An 8 kg battery stands in a well in a robot's chassis plate, which boxes it in sideways. Something must hold it down, and come off with one hexagon key when a dealer changes the pack.

Heights are from the plate's top, lengths from the battery's middle.

- The battery is 230 mm long and stands 42 mm proud.
- Its handle covers 10 mm either side of the centreline; a power socket lies on the right half. The left half is free.
- M5 threads in the plate: 129 mm to the front and rear, 30 mm left of the centreline.
- A beam of the frame runs across above the front thread, from 160 to 180 mm up. A 10 mm hole goes down through it, in line with the thread.
- Two firm foam pads, 50 x 24 x 8 mm, press on the battery 82 mm from the middle. They should be squeezed by about a third.
- Jolts lift the battery with up to 80 N.

A hat-shaped strap bridges the battery beside its handle. I laser-cut a strip of 2 mm S235, 24 mm wide like the pads, and fold it four times. The handle stays 8 mm clear and free to grip.

The legs stand 232 mm apart inside, which leaves 1 mm at each end of the battery. The top's underside is at 47.2 mm. That leaves 5.2 mm for 8 mm of foam, a squeeze of 35%, so the strap sits flat on the plate and the foam takes up the battery's tolerance.

The feet point outward with 5.5 mm holes, where a long key comes straight down, at the front through the hole in the beam.

At 80 N each pad pushes with 40 N, 34 mm from its leg. Counted as a simple beam, that is 1.36 N m on 16 mm³, or 85 MPa. The push of the squeezed foam comes on top, and is to be measured.

The model, in FreeCAD:

```python
"""Battery strap. Presses the battery onto its mat, through two foam pads. Its feet are on z = 0, the plate's top, and y = 0 lies 30 mm left of the battery's centreline."""

import FreeCAD as App
import Part
from FreeCAD import Vector

SIDES = (-1, 1)
CLEAR = {3: 3.4, 4: 4.5, 5: 5.5, 6: 6.6, 6.35: 6.5, 8: 9, 10: 10.5, 16: 16.3, 22: 22.3}  # 22.3 is the hole of IEC 60947-5-1
PLATE_Z = 157
PLATE_T = 6
PLATE_TOP = PLATE_Z + PLATE_T
SHEET, SHEET_R = 2, 2
BAY_Z = 50
BATTERY = (230, 165, 150)
MAT_T = 3
STRAP_HOLE = 129
BATTERY_Z = BAY_Z + SHEET + MAT_T
FOAM_FITTED = 5.2


def folded(points, width, t=SHEET, r=SHEET_R):
    """A bent sheet, centred on y = 0, whose metal lies to the left of the way through the (x, z) points."""
    normal = Vector(0, -1, 0)
    way = [Vector(x, 0, z) for x, z in points]
    lefts = [normal.cross(b - a).normalize() for a, b in zip(way, way[1:])]
    back = [p + (m + n) * (t / (1 + m.dot(n))) for p, m, n in zip(way, lefts[:1] + lefts, lefts + lefts[-1:])]
    bends = [(p, q) if m.cross(n).dot(normal) > 0 else (q, p) for p, q, m, n in zip(way[1:], back[1:], lefts, lefts[1:])]
    outline = [p + normal * (width / 2) for p in way + back[::-1]]
    sheet = Part.Face(Part.makePolygon(outline + outline[:1])).extrude(Vector(0, width, 0))
    outers, inners = zip(*bends)
    for corners, radius in ((inners, r), (outers, r + t)):
        edges = [e for e in sheet.Edges if any(e.CenterOfMass.distanceToPoint(p) < 1e-4 for p in corners)]
        sheet = sheet.makeFillet(radius, edges)
    return sheet


side, top, tip = BATTERY[0] / 2 + 1, BATTERY_Z + BATTERY[2] + FOAM_FITTED - PLATE_TOP, STRAP_HOLE + 6.5
strap = folded([(-tip, 0), (-side, 0), (-side, top), (side, top), (side, 0), (tip, 0)], 24)
for a in SIDES:
    strap = strap.cut(Part.makeCylinder(CLEAR[5] / 2, SHEET, Vector(a * STRAP_HOLE, 0, 0)))

result = strap
Part.show(result)
```
